A spring-loaded poppet in a DN40 water line closes on this piece, which sits in a 66 mm bronze bore against a shoulder with a 50 mm hole. Measured from that shoulder, the poppet's silicone disc (46 mm across, 3 mm thick) lies shut at 19 mm, inside a hard rim 50 mm across and flush with it. A cage carries the spring: its foot ring, 65.4 mm outside and 59.6 mm inside, stands at 13.5 mm and has four inward lugs, 11.5 mm wide and 2.5 mm thick, reaching in to 55.4 mm diameter. The spring pulls the cage away with 68 N and must not free it, yet a fitter needs to take it off without tools. Reverse pressure of 12 bar can put 1.66 kN on the poppet and 4.1 kN on the cage's foot. Water reaches 75 °C; 5,000 a year.

I mould it in PPS-GF40, which keeps its size in hot water and gives lip and lugs in one shot. The seal groove is turned afterwards, which removes mould seam and gate where the O-ring sits. A 3 mm cord in 2.4 mm of depth is squeezed 20%.

The cup narrows to a 40 mm bore. Its lip stands 0.8 mm above a flat deck and bites 0.4 mm into the disc when shut. Under reverse pressure the poppet's rim lands on the deck, so the lip never cuts deeper than 0.8 mm.

Four outward lugs hold the cage by an eighth of a turn. Teeth 0.35 mm high trap two of the cage's lugs, and the spring keeps them there. The shoulder lies at 13 mm, so pressing the cage in 0.5 mm clears the teeth. The same shoulder takes the 4.1 kN; under the groove that is about 6.5 MPa.

The part in OpenSCAD (millimetres):

```openscad
// Check seat.

$fn = 96;

SQUEEZE = 0.4;
GLAND_ROOT = 61.2;
SEAL_Z = 5.5;
SEAL_W = 4;
SEAT_BORE = 40;
SEAT_D = 65.8;
DISC_Z = 19;
CAGE_Z = 13.5;
BITE = 0.8;
DECK_R = 27.5;
BAYONET_R = 29.5;
BAYONET_W = 11.5;
BAYONET_T = 2.5;
TOOTH = 0.35;
MODULE_GIVE = 0.5;  // pressed in by MODULE_GIVE, the cage turns free
eps = 0.01;

function xy(p) = [p[0], p[1]];
function unit(v) = v / norm(v);

// The points of one corner, an arc if it has a radius.
function corner(before, p, after) =
    len(p) < 3 ? [p] :
    let (
        u = unit(xy(before) - xy(p)),
        v = unit(xy(after) - xy(p)),
        half = acos(u * v) / 2,
        centre = xy(p) + unit(u + v) * p[2] / sin(half),
        first = xy(p) + u * p[2] / tan(half) - centre,
        start = atan2(first[1], first[0]),
        sweep = sign(cross(v, u)) * (180 - 2 * half),
        steps = ceil($fn * abs(sweep) / 360)
    )
    [for (i = [0:steps]) centre + p[2] * [cos(start + sweep * i / steps), sin(start + sweep * i / steps)]];

// A polygon; a third number rounds that corner.
module outline(points) {
    n = len(points);
    polygon([for (i = [0:n - 1]) each corner(points[(i + n - 1) % n], points[i], points[(i + 1) % n])]);
}

// Revolves a profile of (radius, height) about the Z axis.
module spin(profile) {
    rotate_extrude() outline(profile);
}

module band(inner, outer, start, end) {
    translate([0, 0, start])
        linear_extrude(end - start)
            difference() {
                circle(outer);
                circle(inner);
            }
}

module bar(x, y) {
    translate([-x / 2, -y / 2, 0]) cube([x, y, DISC_Z]);
}

module cross(width) {
    bar(90, width);
    bar(width, 90);
}

SHOULDER_Z = CAGE_Z - MODULE_GIVE;
DECK_Z = DISC_Z + SQUEEZE - BITE;
BAYONET_Z = CAGE_Z + BAYONET_T;
face = [[DECK_R - 0.2, 0], [SEAT_D / 2, 0, 1]];

r = SEAT_BORE / 2;

module seat() {
    difference() {
        spin([
            each face,
            [SEAT_D / 2, SHOULDER_Z],
            [DECK_R, SHOULDER_Z],
            [DECK_R, DECK_Z],
            [r + 2.2, DECK_Z],
            [r + 1.6, DECK_Z + BITE, 0.5],
            [r + 0.4, DECK_Z + BITE, 0.5],
            [r, DECK_Z],
            [r + 0.1, DECK_Z - 3, 2],
            [DECK_R - 0.5, SHOULDER_Z - 5, 2]
        ]);
        band(GLAND_ROOT / 2, SEAT_D / 2 + 1, SEAL_Z, SEAL_Z + SEAL_W);
    }
}

module lugs() {
    intersection() {
        band(DECK_R - 1, BAYONET_R, BAYONET_Z, DECK_Z);
        cross(BAYONET_W + 3.5);
    }
}

// the spring holds two of the cage's lugs between these teeth
module teeth() {
    difference() {
        intersection() {
            band(DECK_R - 1, BAYONET_R, BAYONET_Z - TOOTH, BAYONET_Z + eps);
            bar(BAYONET_W + 3.5, SEAT_D);
        }
        bar(BAYONET_W + 0.5, SEAT_D);
    }
}

union() {
    seat();
    lugs();
    teeth();
}
```
